A roller chain runs on the outside of the machine, where people walk past. I need the flat outer face of its guard, 300 a year. A 2 mm rim will be welded on along both sides and round the top, with the bottom end left open. It will follow your outline, so the shape is yours.

From the lower sprocket's axis:
- The upper sprocket's axis is 362 mm away, on a line sloping at 60 degrees to the ground.
- The chain's outside runs 56 mm from each axis.
- The guard is fixed to the upper shaft's base. That base shifts up to 8 mm either way to tension the chain, while the lower sprocket stays put.
- The lower axis is 206 mm above the ground. Keep at least 100 mm below the guard.

It meets knees, branches and thrown stones. No edge may cut a hand.

The face has to cover the whole chain loop, so its outline follows the loop: two half circles of 76 mm radius joined by straight sides. It measures 514 × 152 mm and has no corners to catch on branches.

The radius comes from the chain. Inside the 2 mm rim there is 74 mm, which leaves 18 mm around the chain. When the base shifts by its full 8 mm, about 10 mm remains at the lower sprocket. The guard's lower end is still 130 mm above the ground.

I use 2 mm DC01 sheet, the same thickness as the rim, so the two weld evenly along the edge. The rim stiffens the face against a knee, so it needs no folds. There are no holes either, since the rim carries the fixing.

It is laser-cut. After welding, the seam and the free edges are dressed to a 0.5 mm radius before painting.

CAD program (FreeCAD, mm):

```python
"""Chain guard face."""

import FreeCAD as App
import Part
from FreeCAD import Vector

SHEET = 2
CHAIN_PITCH = 12.7
CHAIN_TEETH = 25
CHAIN_LINKS = 82
CHAIN_SPAN = (CHAIN_LINKS - CHAIN_TEETH) * CHAIN_PITCH / 2
CHAIN_GUARD_R = 76

outline = Part.Wire([
    Part.Arc(Vector(0, CHAIN_GUARD_R, 0), Vector(-CHAIN_GUARD_R, 0, 0), Vector(0, -CHAIN_GUARD_R, 0)).toShape(),
    Part.LineSegment(Vector(0, -CHAIN_GUARD_R, 0), Vector(CHAIN_SPAN, -CHAIN_GUARD_R, 0)).toShape(),
    Part.Arc(Vector(CHAIN_SPAN, -CHAIN_GUARD_R, 0), Vector(CHAIN_SPAN + CHAIN_GUARD_R, 0, 0), Vector(CHAIN_SPAN, CHAIN_GUARD_R, 0)).toShape(),
    Part.LineSegment(Vector(CHAIN_SPAN, CHAIN_GUARD_R, 0), Vector(0, CHAIN_GUARD_R, 0)).toShape(),
])

result = Part.Face(outline).extrude(Vector(0, 0, SHEET))
Part.show(result)
```
